A 12 mm wheel under a toy needs an axle that stays put in its plastic fork. The fork is 8.2 mm wide outside at the pin's height, with 1.96 mm holes through both cheeks; the inner faces are 5.4 mm apart. The wheel's bore is 2.15 mm. Taking the middle of the fork as datum, there is free room to at least 8 mm on either side. The wheel carries up to 8 N and turns at up to 800 rpm on household floors, with some damp. The pin is pushed in from one side on the bench. Number needed: 100,000 a year.

The holes and the wheel's bore call for a 2 mm pin: 0.04 mm of press in the fork and 0.15 mm of play in the wheel. Strength is no issue. If 8 N acts at the middle of a span of about 7 mm, the bending stress is 14 N mm / 0.79 mm³ = 18 MPa, so soft steel C10C is enough.

Cold heading makes such a pin from wire without chips. It also gives a head, 3.6 mm across and 1 mm thick, which stops the pin at the right depth without a gauge. The shank is 8.4 mm long, so its far end stands out of the fork by only about 0.2 mm.

The press fit holds it against turning, and nickel plating keeps off rust. The tip has a 0.3 mm chamfer to find the holes.

The model, in FreeCAD:

```python
"""Caster pin."""

import FreeCAD as App
import Part
from FreeCAD import Vector

SHAFT = 2
FORK_W = 8.4


def turned(profile):
    """A body of revolution about Z, from (radius, height) corners."""
    points = [Vector(r, 0, h) for r, h in profile]
    face = Part.Face(Part.makePolygon(points + points[:1]))
    return face.revolve(Vector(0, 0, 0), Vector(0, 0, 1), 360)


def shaft_profile(start, *steps):
    """From its (diameter, end) lengths: the ends are chamfered, small steps are lead-in cones and large ones shoulders."""
    (first, _), (last, tip) = steps[0], steps[-1]
    points = [(0, start), (first / 2 - 0.3, start), (first / 2, start + 0.3)]
    for (d, end), (after, _) in zip(steps, steps[1:]):
        cone = 0.4 * (abs(after - d) < 0.4)
        points += [(d / 2, end - cone * (d > after)), (after / 2, end + cone * (d < after))]
    return [*points, (last / 2, tip - 0.3), (last / 2 - 0.3, tip), (0, tip)]


def caster_pin_steps():
    return -FORK_W / 2, (SHAFT, FORK_W / 2), (3.6, FORK_W / 2 + 1)


pin = turned(shaft_profile(*caster_pin_steps()))

result = pin
Part.show(result)
```
